Two fingers of a prosthetic hand, ring and little, don't grip. Something must carry their soft silicone covers, move with the driven middle finger, give way to a 20 N push at a fingertip and spring back.

Positions are from the finger pivot at half-open: x toward the palm, y from the middle finger's mid-plane toward the little finger, z up.
- The middle finger is 6 mm thick there. It has a slot 2.6 mm wide, its end centres at x −0.3, z 14.7 and x 0.5, z 20.4, with a small set screw at the lower end.
- Ring finger: the hollow's middle runs up to about (32, 21, 62).
- Little finger: up to about (31, 39, 44).
- The hollows are about 11 mm wide near the tips.

Nothing sharp may bear on the silicone. Sweat gets in. One per hand, 500 hands a year.

One spring does both fingers: a 2.5 mm wire from the ring fingertip, through the middle finger and back, to the little fingertip. Where it passes the slot it makes a hairpin with legs 5.8 mm apart. The legs fill the slot's two ends, so the wire can't turn, and the set screw only keeps it from sliding out.

The little fingertip stands 58 mm from the slot. A 20 N push bends the wire with at most 1160 N mm, or 760 MPa where it is straight and roughly 1000 inside the first bend. Spring-hard 301 stainless should take that without a set; it also stands sweat. Both ends are turned back on themselves, so a round bend meets the silicone and not a cut end.

All bends have a 2.8 mm radius at the wire's middle, as the hairpin needs. That is tight for spring-hard wire, so first pieces are checked for cracks.

CAD program (build123d, mm):

```python
"""Finger wire, at half-open.

The axes run as in the brief, but from another origin: here the finger pivot is at x -13, z 83, and the middle finger's mid-plane at y -1.7.
"""

import math
from build123d import *

def polar(radius, angle, about=(0, 0)):
    return (about[0] + radius * math.cos(math.radians(angle)), about[1] + radius * math.sin(math.radians(angle)))


FINGER_AT = (-13, 83)
FINGER_LEAN = -26.5
WIRE_D = 2.5
WIRE_BEND = 2.8
WIRE_SPAN = 5.8
WIRE_SLOT_WAY = 109
WIRE_ENDS = [polar(run, WIRE_SLOT_WAY, (-6.8, 13)) for run in (0, WIRE_SPAN)]
(LITTLE_X, LITTLE_Z), (RING_X, RING_Z) = (polar(math.hypot(*end), math.degrees(math.atan2(end[1], end[0])) + FINGER_LEAN, FINGER_AT) for end in WIRE_ENDS)
WIRE_PATH = [(12, 22.2, 137.6), (19, 22.2, 145), (19, 16.4, 145), (2, 16.4, 127), (RING_X, 16.4, RING_Z), (RING_X, -7.6, RING_Z), (LITTLE_X, -7.6, LITTLE_Z), (LITTLE_X, 12, LITTLE_Z),
             (-6, 34, 90.5), (3, 34, 104), (18.5, 34, 127), (18.5, 39.8, 127), (13, 39.8, 118.8)]
points = WIRE_PATH
d = WIRE_D
bend = WIRE_BEND

with BuildPart() as part:
    with BuildLine() as path:
        FilletPolyline(*points, radius=bend)
    with BuildSketch(Plane(points[0], z_dir=Vector(points[1]) - Vector(points[0]))):
        Circle(d / 2)
    sweep(path=path.line)

result = part.part
```
